Two casters of a heavy cart stand in one beam that tilts about a lengthwise pin, so that they follow the floor. Two equal upright plates form the beam's sides. Sizes are across from the pin and up from the floor.

- Pin axis at height 300, in a welded-in boss 120 mm in diameter.
- Each caster's seat plate rests on top at height 538, from 605 to 995 each side.
- Girders cross above, from 325 to 475, underside at 400. The beam must clear them, and stop against them at 0.5 degrees of tilt.
- A 16 mm cable conduit runs along the inner side of one girder, from 309 to 325, underside at 384. The beam must clear it at any tilt.
- Each caster pushes up with 67 kN at 800; both plates share it.
- A cable grommet for a 32 mm hole at 560 each side, height 325.
- Keep 100 mm free above the floor.
- 80 a year.

The beam has to duck under the girders and rise again to the casters, so a cut plate fits better than any rolled section. I use 25 mm S355.

The lower edge is level at 150 between 475 each side, then climbs to the tips as the moment falls. The top stands at 440 round the boss and drops to 372 under the girders, which leaves 9 mm below the conduit at full tilt. That neck is the tightest place: at 280 from the pin each plate takes 67 / 2 x 0.52 = 17.4 kN m on 222 mm of height, or 85 MPa. Through the boss's hole it is about the same, so neither place is wasteful.

Just beyond the neck a small pad rises to 395.9. At 475 from the pin, 0.5 degrees lift it by 4.1 mm, and it meets the girder's outer side.

Inner corners are rounded by 20 to 60 mm. Open edges are broken, because hands and cables pass them.

The model, in build123d:

```python
"""Rocker web, drawn flat: Y points up, and the origin lies on the pin's axis, 300 above the floor."""

from math import radians, tan
from build123d import *

def grid(xs, ys):
    return [(x, y) for x in xs for y in ys]


def both(size):
    return -size, size


HEIGHT = 600
DECK_T = 20
RAIL_H = 180
UNDER_DECK = HEIGHT - DECK_T
UNDER_FRAME = UNDER_DECK - RAIL_H
EDGE_BREAK = 0.5  # ground at 45 degrees on the cut edges that a hand meets, before painting
GIRDER_IN = 325
GIRDER_W = 150
GIRDER_OUT = GIRDER_IN + GIRDER_W
GIRDER_X = GIRDER_IN + GIRDER_W / 2
CASTER_TRACK = 1600
CASTER_X = CASTER_TRACK / 2
PLATE_T = 25
CROWN_Z = 410
CROWN_T = 22
SPOT_FACE = 2
CROWN_TOP = CROWN_Z + CROWN_T
SLEW_H = 108
SLEW_TOP = CROWN_TOP + SLEW_H
UNDER_CASTER_SEAT = SLEW_TOP - SPOT_FACE
ROCK = 0.5
PIVOT_Z = 300
PIVOT_BOSS_D = 120
ROCKER_LOW = 150
CASTER_SEAT_HALF = 195
ROCKER_NECK, ROCKER_STOP = UNDER_FRAME - 28, UNDER_FRAME - GIRDER_OUT * tan(radians(ROCK))
GROMMET_HOLE = 32
GROMMET_AT = (560, 325)


def outline(corners):
    """A sketch through corners (x, y), each rounded by its third size if it has one."""
    with BuildSketch() as sketch:
        with BuildLine():
            Polyline(*[corner[:2] for corner in corners], close=True)
        make_face()
        for x, y, *radius in corners:
            if radius:
                fillet(sketch.vertices().sort_by_distance((x, y, 0))[0], radius[0])
    return sketch.sketch


def cut_edges(plate):
    """The rims of a plate's outline and openings on both faces, without the holes that a screw, button or grommet fills."""
    rims = [wire for face in plate.faces().filter_by(Plane.XY) for wire in face.wires()]
    return [edge for rim in rims if round(rim.bounding_box().size.X) > GROMMET_HOLE for edge in rim.edges()]


tip, root = CASTER_X + CASTER_SEAT_HALF, CASTER_X - CASTER_SEAT_HALF
half = [(GIRDER_OUT, ROCKER_LOW, 100), (tip, UNDER_CASTER_SEAT - 100, 40), (tip, UNDER_CASTER_SEAT), (root, UNDER_CASTER_SEAT), (GIRDER_OUT + 25, ROCKER_STOP, 20),
        (GIRDER_OUT - 50, ROCKER_STOP), (GIRDER_X, ROCKER_NECK, 30), (280, ROCKER_NECK, 60), (100, PIVOT_Z + 140, 60)]
with BuildPart() as web:
    extrude(outline([(side * x, z - PIVOT_Z, *radius) for side in (1, -1) for x, z, *radius in half[::side]]), PLATE_T / 2, both=True)
    chamfer(cut_edges(web), EDGE_BREAK)
    Hole(PIVOT_BOSS_D / 2 + 0.1)
    with Locations(grid(both(GROMMET_AT[0]), [GROMMET_AT[1] - PIVOT_Z])):
        Hole(GROMMET_HOLE / 2)

result = web.part
```
